- Job: the fixed link between a robot's elbow housing and the reducer that rolls its wrist; three nested shafts turn inside.
- Datum: the elbow housing's front face. There, a 204 mm bore 29 deep, twenty M10 threads on a 246 circle and an 8 mm pin. Grease behind this joint must stay in.
- Shaft bearing, sealed, 65 x 100 x 18: from 6 mm behind the datum to 12 ahead, held in this part.
- Reducer: its fixed part, 150 across, seats 717 ahead of the datum, with ten M10 on a 116 circle and an 8 mm pin. Its turning case, 216 across, starts 8 mm beyond that seat.
- The outermost shaft is 70 mm across.
- A gauge with two 6 mm pins finds the roll's zero: one pin enters this part's right side 686 ahead of the datum, the other the wrist housing 836 ahead.
- Worst load: 12.25 kN m bending and 2.5 kN m twist.
- 300 a year, painted, in a weld shop.

Bending sets the tube and the two joints set its ends. Ductile iron, sand-cast lying round one core, gives a hollow link whose diameter changes along its length; both ends are then turned and the holes drilled in a jig.

- The tube is 155 outside and 131 inside. Its section modulus is 179,000 mm³, so 12.25 kN m gives 68 MPa.
- The front swells to a 236 mm bell, a little wider than the 216 mm reducer ahead of it. The bell ends 3 mm short of the turning case.
- A wall across the bell carries the reducer's ten M10 in 25 mm of iron, with an 84 mm opening for the 70 mm shaft.
- At the root a 203.8 spigot, 12 long, centres the tube and carries an O-ring that keeps the grease in.
- The bearing sits in a 100 mm bore against a shoulder, with a circlip groove behind it.
- The flange is faced in front too, so the twenty screw heads sit flat.

The model, in CadQuery:

```python
"""Forearm. z = 0 is the elbow housing's front face; z runs ahead to the reducer, y up and x to the robot's left."""

import math
import cadquery as cq

STOCK = 3  # on cast faces that are machined
WIDE_PLAY = 0.2  # off the diameter of the root's spigot
DOWEL_LONG = 20  # half of it is pressed into the link
PITCH = {3: 0.5, 4: 0.7, 5: 0.8, 6: 1, 8: 1.25, 10: 1.5, 12: 1.75, 16: 2, 20: 2.5, 24: 3}
CLEARANCE = {3: 3.4, 4: 4.5, 5: 5.5, 6: 6.6, 8: 9, 10: 11, 12: 13.5, 16: 17.5, 20: 24}
UP, DOWN, FAR, NEAR, FRONT, REAR = (0, 0, 1), (0, 0, -1), (0, 1, 0), (0, -1, 0), (1, 0, 0), (-1, 0, 0)


def face(x, y, z, out):
    """The plane of a face that looks toward out."""
    return cq.Plane((x, y, z), {FRONT: FAR, REAR: NEAR}.get(out, FRONT), out)


def polar(radius, angle):
    return radius * math.cos(math.radians(angle)), radius * math.sin(math.radians(angle))


def ring(circle, count, first=0):
    """Even points on a bolt circle."""
    return [polar(circle / 2, first + k * 360 / count) for k in range(count)]


# Hollow cycloidal reducer whose case turns
REDUCER_CARRIER, REDUCER_SCREW, REDUCER_POINTS = 150, 10, ring(116, 10, 18)
REDUCER_PINS = (8, ring(116, 1))  # dowels of the carrier: diameter and points
WHEEL_ROOM = 204
ROOT_D = 274
ROOT_THICK = 22
ROOT_POINTS = ring(246, 20, 9)
TUBE_D, TUBE_BORE, BELL_D, BELL_FROM, BELL_FULL, FOREARM_LENGTH, BELL_WALL = 155, 131, 236, 552, 612, 722, 30
TUBE_PADS, TUBE_PAD_HIGH = (135, 465), 92
BELL_PAD = face(-BELL_D / 2 - 4, 0, FOREARM_LENGTH - 36, REAR)
ROLL_SEAT = FOREARM_LENGTH - 5  # the reducer's carrier
ROOT_PILOT, ROOT_BEARING_Z, ROOT_CORD = 12, -6, 3


def figure(points):
    """A sketch through (x, y) or (x, y, corner radius)."""
    outline = [p[:2] for p in points]
    sketch = cq.Sketch().polygon(outline + outline[:1])
    for x, y, radius in (p for p in points if len(p) == 3):
        sketch = sketch.reset().vertices(cq.selectors.NearestToPointSelector((x, y, 0))).fillet(radius)
    return sketch.reset()


def slab(width, height, corner):
    return cq.Sketch().rect(width, height).vertices().fillet(corner).reset()


def turn(profile):
    """Revolves a profile of (diameter, height) or (diameter, height, corner radius) about z."""
    section = figure([(p[0] / 2, *p[1:]) for p in profile])
    return cq.Workplane("XZ").placeSketch(section).revolve(360, (0, 0, 0), (0, 1, 0))


def tube(d, bore, low, high):
    return turn([(bore, low), (d, low), (d, high), (bore, high)])


def holes(plane, points, profile):
    """Like holes in a face, turned from a profile whose height 0 is the face."""
    hole = turn(profile).val()
    return cq.Workplane(plane).pushPoints(points).eachpoint(lambda at: hole.moved(at), True)


def tapped(plane, points, size, depth):
    """Threads are plain, at their major diameter."""
    drill, drill_depth = size - PITCH[size], depth + 2 * PITCH[size]
    return holes(plane, points, [(0, -drill_depth - 0.3 * drill), (drill, -drill_depth), (drill, -depth), (size, -depth), (size, 0.5), (0, 0.5)])


def passing(plane, points, size, depth):
    """Clearance holes for screws whose heads bear on the plane."""
    d = CLEARANCE[size]
    return holes(plane, points, [(0, -depth - 1 - 0.3 * d), (d, -depth - 1), (d, 0.5), (0, 0.5)])


def reamed(plane, points, d, depth=DOWEL_LONG / 2 + 1):
    drill, drill_depth = d - 0.2, depth + 0.5
    return holes(plane, points, [(0, -drill_depth - 0.3 * drill), (drill, -drill_depth), (d, -drill_depth), (d, 0.5), (0, 0.5)])


def zero_hole(plane):
    """One of a pair across a joint: a gauge with two pins drops in when the axis stands at zero."""
    return reamed(plane, [(0, 0)], 6, 8)


def forearm_casting():
    rear, front = -ROOT_PILOT - STOCK, FOREARM_LENGTH + STOCK
    part = turn([
        (88, rear),
        (WHEEL_ROOM + 2 * STOCK, rear + 1),
        (WHEEL_ROOM + 2 * STOCK, -STOCK - 0.8),
        (ROOT_D + 2 * STOCK, -STOCK),
        (ROOT_D + 2 * STOCK, ROOT_THICK - 1, 3),
        (TUBE_D + 36, ROOT_THICK, 10),
        (TUBE_D, ROOT_THICK + 36, 40),
        (TUBE_D, BELL_FROM, 30),
        (BELL_D, BELL_FULL - 12, 36),
        (BELL_D, front),
        (84, front + 1.6),
        (84, FOREARM_LENGTH - BELL_WALL, 4),
        (BELL_D - 28, FOREARM_LENGTH - BELL_WALL, 10),
        (BELL_D - 28, BELL_FULL - 6, 24),
        (TUBE_BORE, BELL_FROM + 6, 40),
        (TUBE_BORE, ROOT_THICK + 14, 10),
        (88, ROOT_THICK - 2, 4),
    ])
    for z in TUBE_PADS:
        pad = (
            cq.Workplane(face(0, TUBE_BORE / 2 + 3, z, FAR))
            .placeSketch(slab(44, 56, 12))
            .extrude(TUBE_PAD_HIGH - TUBE_BORE / 2 - 3, taper=6)
            .faces(">Y").edges().fillet(3)
        )
        part = part.union(pad)
    bell_pad = cq.Workplane(BELL_PAD).workplane(offset=-8).placeSketch(slab(30, 28, 8)).extrude(8, taper=8)
    return part.union(bell_pad)


FOREARM_CUTS = {  # turned away: (diameter, z) from the outside of the stock inward
    "root outside": [(WHEEL_ROOM - 2, -ROOT_PILOT), (WHEEL_ROOM - WIDE_PLAY, 1 - ROOT_PILOT), (WHEEL_ROOM - WIDE_PLAY, 0), (ROOT_D - 2, 0), (ROOT_D, 1), (ROOT_D, ROOT_THICK + 1)],
    "root inside": [(101, -ROOT_PILOT), (100, 0.5 - ROOT_PILOT), (100, ROOT_BEARING_Z + 18)],
    "front inside": [(REDUCER_CARRIER + 1, FOREARM_LENGTH), (REDUCER_CARRIER, FOREARM_LENGTH - 0.5), (REDUCER_CARRIER, ROLL_SEAT)],
}
FOREARM_BACK = (226, ROOT_THICK - 2, 3)  # the face under the screw heads
FOREARM_SEAL = (WHEEL_ROOM - 1.6 * ROOT_CORD, -ROOT_PILOT / 2 - 2, 4)  # O-ring 199x3
FOREARM_GROOVE = (103.5, ROOT_BEARING_Z - 3.15, 3.15)  # DIN 472, 100


def turn_away(part, outside=(), inside=()):
    """Cuts the stock beyond a turned end; both profiles start at the end face."""
    first, last = (outside or inside)[0][1], (outside or inside)[-1][1]
    part = part.cut(tube(500, 0, first, first + math.copysign(9, first - last)))
    for profile, beyond in ((outside, 500), (inside, 0)):
        if profile:
            part = part.cut(turn([*profile, (beyond, profile[-1][1]), (beyond, first)]))
    return part


def make_forearm():
    part = forearm_casting()
    part = turn_away(part, FOREARM_CUTS["root outside"], FOREARM_CUTS["root inside"])
    part = turn_away(part, inside=FOREARM_CUTS["front inside"])
    part = (
        part
        .cut(tube(ROOT_D + 9, FOREARM_BACK[0], FOREARM_BACK[1], sum(FOREARM_BACK[1:])))
        .cut(tube(ROOT_D, FOREARM_SEAL[0], FOREARM_SEAL[1], sum(FOREARM_SEAL[1:])))
        .cut(tube(FOREARM_GROOVE[0], 0, FOREARM_GROOVE[1], sum(FOREARM_GROOVE[1:])))
    )

    # root
    part = part.cut(passing(face(0, 0, ROOT_THICK - 2, UP), ROOT_POINTS, 10, ROOT_THICK - 2))
    part = part.cut(reamed(face(0, 0, 0, DOWN), [(0, -123)], 8, 12))

    # carrier
    part = part.cut(tapped(face(0, 0, ROLL_SEAT, UP), REDUCER_POINTS, REDUCER_SCREW, BELL_WALL))
    part = part.cut(reamed(face(0, 0, ROLL_SEAT, UP), REDUCER_PINS[1], REDUCER_PINS[0]))

    # pads
    part = part.cut(zero_hole(BELL_PAD))
    for z in TUBE_PADS:
        part = part.cut(tapped(face(0, TUBE_PAD_HIGH, z, FAR), [(0, 0)], 10, 14))
    return part


result = make_forearm()
```
